This plate closes the left end of a hand-cranked malt mill and carries three rollers; 3,000 are needed a year. Measure from the middle of its foot, on the plane of two M6 screws that enter from below 37 mm to the front and rear. Two flanged bushes (13 mm outside, 10 long, flange 16 × 1.5) sit 67 up and 19.3 to either side, their flange faces 7.00 mm inward. An adjuster with an 18.94 mm barrel turns 33.87 up and 0.89 forward. Its collar bears on the outer face, 6.35 mm outward, and an M6 screw from the front edge locks it. Sheet covers with 2 mm inside bends lie on the top, 90 up, and on both edges, held by M6 screws 35 mm to either side on top and 33.87 up at the rear. A trapped stone may push any bearing with about 2.8 kN. The air is dry and dusty with flour.

All the bearings must keep their centres, so I bore them in one set-up from the inner face of a single 6061-T6 plate. Stock flat bar of 88.9 × 12.7 mm gives the width and thickness without milling the faces, and puts the outer face at 6.35 mm.

The bush seats are 13 mm. Each has a 19 mm recess, 0.85 deep, so a 1.5 mm flange stands 0.65 proud and reaches the 7.00 mm plane. A stone's 2.8 kN over 13 × 8.5 mm of bush is 25 MPa, which is light for this alloy.

The adjuster's bore is 19 mm, 0.06 over its barrel. The lock screw's hole is opened to 6.6 mm for the first 20 mm, which leaves 14 mm of thread next to the bore and spares a deep tapping job. The other M6 holes are tapped 13 deep and drilled 17, for chips. A 2 mm chamfer on the top edges clears the covers' bends.

CAD program (CadQuery, mm):

```python
"""Left plate."""

from math import radians, sqrt, tan
import cadquery as cq

PLATE_W, PLATE_T, PLATE_H = 88.9, 12.7, 90
PLATE_CHAMFER = 2  # clears the covers' bends
BOLT_X, BASE_Y = 165.5 / 2, 74 / 2  # M6 holes underneath for the owner's board, two in each of the mill's two end plates
BOLT_Y = 35  # top bolts, set in 2 mm so that the covers' holes stay clear of their bends
BOLT_D, BOLT_CLEAR = 6, 6.6
TAP_DRILL, TAP_DEPTH, DRILL_DEPTH = 5, 13, 17
LOCK_RELIEF = 20  # the lock screw's hole is clear for this depth, then tapped
INSIDE_X = BOLT_X - PLATE_T / 2
ROLLER_D, ROLLER_L = 37, 151
UPPER_GAP, LEAST_GAP, OFFSET = 1.6, 0.1, 0.8  # the lower gap runs from 0.1 to 1.7
IDLER_GAP = 1
UPPER_Y, UPPER_Z = (ROLLER_D + UPPER_GAP) / 2, 67
DRIVE_REACH, IDLER_REACH = ROLLER_D + LEAST_GAP + OFFSET, ROLLER_D + IDLER_GAP + OFFSET  # to the adjusters' axis
LOWER_Y = (DRIVE_REACH**2 - IDLER_REACH**2) / (4 * UPPER_Y)  # a little toward the drive roller, in place of a larger eccentric
LOWER_Z = UPPER_Z - sqrt(DRIVE_REACH**2 - (UPPER_Y + LOWER_Y)**2)
END_FLOAT = 0.5
JOURNAL_D = 10
UPPER_BUSH = (JOURNAL_D, 13, 10, 16, 1.5)  # a stock length, which ends 3 mm inside the plate
THRUST_X = (ROLLER_L + END_FLOAT) / 2  # the flanges stand proud of the plates and take the rollers' ends
RECESS_D, RECESS_DEPTH = 19, THRUST_X + UPPER_BUSH[4] - INSIDE_X  # the upper flanges seat on its floor
BARREL_D = 19


def blind_thread(origin, normal):
    """An M6 hole that ends in the drill's point."""
    point = TAP_DRILL / 2 / tan(radians(59))
    hole = (
        cq.Workplane("XZ")
        .polyline([
            (0, 0),
            (BOLT_D / 2, 0),
            (BOLT_D / 2, -TAP_DEPTH),
            (TAP_DRILL / 2, -TAP_DEPTH),
            (TAP_DRILL / 2, -DRILL_DEPTH),
            (0, -DRILL_DEPTH - point),
        ])
        .close()
        .revolve(360, (0, 0), (0, 1))
    )
    return cq.Workplane(obj=hole.val().moved(cq.Plane(origin=origin, normal=normal).location))


drive_seat = UPPER_BUSH[1]
inward = 1

plate = (
    cq.Workplane("XY")
    .box(PLATE_T, PLATE_W, PLATE_H, centered=(True, True, False))
    .faces(">Z").edges("|X").chamfer(PLATE_CHAMFER)
)
for y, z, d in (-UPPER_Y, UPPER_Z, drive_seat), (UPPER_Y, UPPER_Z, UPPER_BUSH[1]), (LOWER_Y, LOWER_Z, BARREL_D):
    plate = plate.cut(cq.Workplane("YZ").center(y, z).circle(d / 2).extrude(PLATE_T, both=True))

plate = plate.cut(
    cq.Workplane("YZ", origin=(inward * PLATE_T / 2, 0, 0))
    .pushPoints([(-UPPER_Y, UPPER_Z), (UPPER_Y, UPPER_Z)])
    .circle(RECESS_D / 2)
    .extrude(-inward * RECESS_DEPTH)
)
for way in -1, 1:
    plate = plate.cut(blind_thread((0, way * BOLT_Y, PLATE_H), (0, 0, 1)))
    plate = plate.cut(blind_thread((0, way * BASE_Y, 0), (0, 0, -1)))

plate = plate.cut(blind_thread((0, PLATE_W / 2, LOWER_Z), (0, 1, 0)))
lock = cq.Workplane("XZ", origin=(0, -PLATE_W / 2, LOWER_Z))
plate = plate.cut(lock.circle(BOLT_D / 2).extrude(-PLATE_W / 2))
plate = plate.cut(lock.circle(BOLT_CLEAR / 2).extrude(-LOCK_RELIEF))

result = plate
```
